A solid propeller blade is too thick to mould in one shot, so this insert fills its middle and the outer layer is moulded round it; the moulder accepts no layer over 4.5 mm. The blade turns anticlockwise, seen from above, under a drone's arm. Measured from its fold pivot, the eye is 60 mm across, 13 thick and bored 18. The blade is 12 thick out to 44 mm, 9.7 at 175, 4.4 at 525, and ends at 663. Its chord is 42 at 30 mm, 100 at 175 and 62 at 475; the leading edge stands 31 above the trailing edge at 175 and 11 at 475. Insert and outer layer must bond and stretch alike under an 11 kN pull. We need 480 a year.

Using the blade's own material, PA6-GF30, lets the two shots bond and strain together. The core is injection moulded, and its 18 mm eye is reamed with the blade's after overmoulding.

- **Thickness:** the core takes 35 % of the blade's depth near the eye and a third of it farther out. Where the blade is 12 thick that is 4.2, with 3.9 on each side. At the eye a 4.4 disc leaves 4.3 on each side. Every layer is under 4.5 as long as the core lies midway in the blade.
- **Edges:** it starts 2 mm behind the leading edge and stops toward the tail where the blade is only 3.8 deep, or, in the first 44 mm from the pivot, 2 mm short of the trailing edge. The eye's disc is 56 across, 2 mm inside the blade's.
- **Length:** it ends 525 from the pivot, since the blade is 4.4 thick there and needs no filling beyond.

The core follows the blade's twist, so the cover stays even. A small flat on the leading edge, 175 mm out at the widest section, takes the gate.

The eye alone can't hold the core midway in the second mould: the melt can push the long, thin rest against a wall. At 175 mm its edges would touch first, which leaves about 5 of cover on the far side; if it then bends flat against the wall, that grows to 6.7, with none on the near side. Both are over the 4.5 allowed. So 40 pips, 3 mm square, hold it off both walls. They stand on both faces at ten places from 80 to 475, at most 50 apart, at a quarter and three quarters of its width; at 100 apart, the same push would bend the core sixteen times as far between them. Each is as tall as the cover there: 3.3 and 2.0 at 175, 1.7 and 1.6 at 475.

The pips point the way the mould opens, with 1.4 degrees of draft, and their tips follow the blade's surface. The largest ball that fits in the core at a pip is 4.1 across, so the core stays under 4.5 there too. The tips lie bare in the blade's surface, and the blade's designer is asked to leave a 3 mm square hole for each in the outer layer. The first blades are sawn through between pips, to see that no layer passes 4.5.

The model, in build123d:

```python
"""Lower CCW core."""

import math
from typing import NamedTuple
from build123d import *

class Drill(NamedTuple):
    """A hole: where it enters, the way it goes, its size and full depth; thread is the tapped depth, end is "open", "cone" or "flat"."""
    at: tuple
    along: tuple
    d: float
    depth: float
    thread: float = 0
    end: str = "open"
    reamed: bool = False
    lead_in: float = 0
    pitch: float = 0


SIDES = (1, -1)
DOWN = (0, 0, -1)
PITCH = {3: 0.5, 4: 0.7, 5: 0.8, 6: 1.0, 8: 1.25, 10: 1.5, 12: 1.75, 16: 2.0}
BLADE_BORE = 18
ROOT_T, ROOT_R = 13, 30
BLADE_ROWS = [(6, 20, -20, 0, 0, 12, 0), (18, 21, -21, 0, 0, 12, 0), (30, 21, -21, 0, 0, 12, 0), (44, 22, -25, 7, 0.2, 12, 0.1), (60, 25, -36, 18, 0.8, 11.6, 0.3), (80, 30, -50, 26, 1.8, 11, 0.6),
              (105, 34, -59, 29, 2.8, 10.4, 0.8), (135, 36, -63, 31, 3.8, 9.8, 0.8), (175, 37, -63, 31, 4.4, 9.2, 0.8), (225, 36, -62, 27, 4.2, 8.5, 0.8), (275, 34, -59, 23, 3.5, 7.8, 0.8),
              (325, 32, -54, 19, 3, 7.1, 0.8), (375, 29, -50, 16, 3, 6.4, 0.8), (425, 26, -45, 14, 3, 5.7, 0.8), (475, 22, -40, 11, 3.5, 5, 0.8), (525, 18, -35, 9, 4.5, 4.2, 0.8),
              (570, 14, -30, 7, 5.5, 3.7, 0.7), (610, 9, -26, 5, 6.5, 3.1, 0.6), (640, 3, -23, 3, 7, 2.6, 0.5), (663, -6, -20, 1.5, 7.5, 2.2, 0.4)]
CORE_SHARE, CORE_COVER, CORE_EDGE, CORE_END = 0.35, 2, 3.8, 525
GATE_SCAR = (0.1, 0.3)  # least and most that a trimmed gate stands out
CORE_ROWS = [row for row in BLADE_ROWS if row[0] <= CORE_END]
# pips on both faces hold the core midway in the second mould; they are 3 square, and drafted both ways from the core's middle
PIP_ROWS, PIP_SHARES = [row for row in CORE_ROWS if 80 <= row[0] < CORE_END], (0.25, 0.75)
PIP_PROFILE = [(-1.4, -8), (1.4, -8), (1.6, 0), (1.4, 8), (-1.4, 8), (-1.6, 0)]


def outline(points, plane=Plane.XY):
    """A face from corners (x, y) or (x, y, radius)."""
    face = Face(Wire.make_polygon([p[:2] for p in points]))
    for x, y, radius in (p for p in points if len(p) > 2):
        face = face.fillet_2d(radius, [face.vertices().sort_by_distance((x, y, 0))[0]])
    return plane * face


def turn(profile, axis=Axis.Z, mode=Mode.ADD):
    """Revolves corners (radius, height) about z or x."""
    revolve(outline(profile, Plane.XZ if axis == Axis.Z else Plane.YX), axis, mode=mode)


def block(low, high, corner=0, along=Axis.Z):
    """A box between two corners, its edges along one axis rounded."""
    low, high = [min(pair) for pair in zip(low, high)], [max(pair) for pair in zip(low, high)]
    box = Solid.make_box(*(b - a for a, b in zip(low, high)), Plane(tuple(low)))
    return box.fillet(corner, box.edges().filter_by(along)) if corner else box


def join(*solids):
    add(list(solids))


def cut(*solids):
    add(list(solids), mode=Mode.SUBTRACT)


def seat(at, along, lift=0):
    """Where a screw stands that enters at a point, going along a way; lift is what it clamps above that point."""
    return Plane(origin=Vector(at) - Vector(along) * lift, z_dir=-Vector(along)).location


def core_d(hole):
    """The size of the drill: for a thread, the tap drill."""
    return round(hole.d - (hole.pitch or PITCH[hole.d]), 2) if hole.thread else hole.d


def drill(holes):
    cutters = []
    for hole in holes:
        r, core = hole.d / 2, core_d(hole) / 2
        side = [(r + hole.lead_in, 0), (r, -hole.lead_in)] if hole.lead_in else [(r, 0)]
        side += [(r, -hole.thread), (core, -hole.thread), (core, -hole.depth)] if 0 < hole.thread < hole.depth else [(r, -hole.depth)]
        point = core * math.tan(math.radians(20)) * (hole.end == "cone")
        cutter = Solid.revolve(outline([(0, 0), *side, (0, -hole.depth - point)], Plane.XZ), 360, Axis.Z)
        cutters.append(seat(hole.at, hole.along) * cutter)
    cut(*cutters)


def blade_curves(row, hand, hang, core=False):
    """The upper and the lower curve of a section or of its core, from the leading to the trailing edge. hand: 1 turns anticlockwise; hang: 1 above the arm, -1 under it."""
    x, lead, trail, fall, sag, thickness, taper = row
    depth = lambda f: 2 * thickness * math.sqrt(f * (1 - f)) * (1 - taper * f) / (1 - 0.42 * taper)
    nose = CORE_COVER / (lead - trail) if core else 0
    tail = min(1 - nose, max(n / 100 for n in range(100) if depth(n / 100) > CORE_EDGE)) if core else 1
    curves = []
    for side in SIDES:
        points = []
        for k in range(11):
            f = nose + (tail - nose) * (1 - math.cos(math.pi * k / 10)) / 2
            half = (CORE_SHARE * thickness * math.sin(math.pi * k / 10) if core else depth(f)) / 2
            camber = 0.03 * taper * (lead - trail) * (4 * f * (1 - f) - 0.5)
            points.append(Vector(x, hand * (lead + (trail - lead) * f), fall * (0.5 - f) + camber - hang * sag + side * half))
        curves.append(Edge.make_spline(points, parameters=list(range(11))))
    return curves


BLADE_ROOT, CORE_ROOT = ([(0, -t / 2), (r - t / 30, -t / 2), (r, 0), (r - t / 30, t / 2), (0, t / 2)] for r, t in ((ROOT_R, ROOT_T), (ROOT_R - CORE_COVER, 4.4)))
BLADE_HOLES = [Drill((0, 0, ROOT_T / 2), DOWN, BLADE_BORE, ROOT_T, reamed=True)]


def gate_land(hand, hang, core=False, reach=GATE_SCAR[0]):
    """The flat on the leading edge of the widest section, where the gate is trimmed."""
    edge, deep = blade_curves(max(BLADE_ROWS, key=lambda row: row[1]), hand, hang, core)[0] @ 0, 0.7 if core else 0.9
    return block(edge - Vector(4, hand, deep), edge + Vector(4, reach * hand, deep))


def core_pips(hand, hang):
    """Posts through the core, each a pip on either face, trimmed to the blade's surface; flat sides cut the long surfaces cleanly, where a round post's small ring can be missed."""
    skin, pips = Solid.make_loft([Wire(blade_curves(row, hand, hang)) for row in BLADE_ROWS]), []
    for upper, lower in (blade_curves(row, hand, hang, True) for row in PIP_ROWS):
        for share in PIP_SHARES:
            place = Pos((upper @ share + lower @ share) * 0.5)
            with BuildPart(mode=Mode.PRIVATE) as pip:
                add(place * Solid.extrude(outline(PIP_PROFILE, Plane.XZ.offset(-2)), (0, -4, 0)))
                add(place * Solid.extrude(outline(PIP_PROFILE, Plane.YZ.offset(-2)), (4, 0, 0)), mode=Mode.INTERSECT)
                add(skin, mode=Mode.INTERSECT)
            pips.append(pip.part.solid())
    return pips


def core_blank(hand, hang, scar):
    with BuildPart() as core:
        join(Solid.make_loft([Wire(blade_curves(row, hand, hang, True)) for row in CORE_ROWS]), gate_land(hand, hang, True, scar), *core_pips(hand, hang))
        turn(CORE_ROOT)
    return core.part


hand = 1
hang = -1

with BuildPart() as core:
    add(core_blank(hand, hang, GATE_SCAR[0]))
    drill(BLADE_HOLES)

result = core.part
```
